- Stops a pivot pin from working out of its cheek, at the end away from the pin's head.
- The pin is 25 mm across and ends 0.1 mm proud of the cheek, with an M6 thread 14 mm deep in its centre.
- The cheek is anodised aluminium with a 25 mm hole.
- At some of the pivots that end lies in a round recess, 29 mm across and 4 mm deep, and another link swings past 1.6 mm above the recess's rim. One design must suit every place.
- The pin is pressed into the opposite cheek, so only stray side forces arrive here.
- Always in seawater, on a link that carries a zinc anode; taken off at service.
- Needed: 50 a year.

The swinging link rules out a screw head on top, so the washer takes a countersunk M6 that ends flush. Its cone is 3.4 mm deep. At 4 mm thick, 0.6 mm of straight hole remains under it, and the washer stands only 0.1 mm above the recess, clear of the link by 1.5 mm.

The outside is 28 mm. That overlaps the 25 mm hole by 1.5 mm all round and still drops into the 29 mm recess. Since the pin ends 0.1 mm proud, the screw clamps the washer to the pin and not to the cheek.

It is turned from stainless 316 bar, without a coating. Seawater can pit bare 316 in tight gaps, such as those under the washer and the screw's head, so it relies on the link's zinc anode. That works only while metal touches metal from washer to anode: check it with a meter at service, and replace a pitted washer. The small load asks for nothing harder. The outer top edge has a 0.5 mm chamfer.

The model, in OpenSCAD:

```openscad
// Arm pin washer.

$fn = 96;

arm_pin_head = 28;
washer_height = 4;
lead_in = 0.5;

// Half section of the washer from [radius, z], with the seat of an ISO 10642 M6 screw.
module washer_section(d) {
    top = washer_height;
    seat = 1.12 * 6;
    polygon([
        [3.3, 0],
        [d / 2, 0],
        [d / 2, top - lead_in],
        [d / 2 - lead_in, top],
        [seat, top],
        [3.3, top - seat + 3.3]
    ]);
}

rotate_extrude()
    washer_section(arm_pin_head);
```
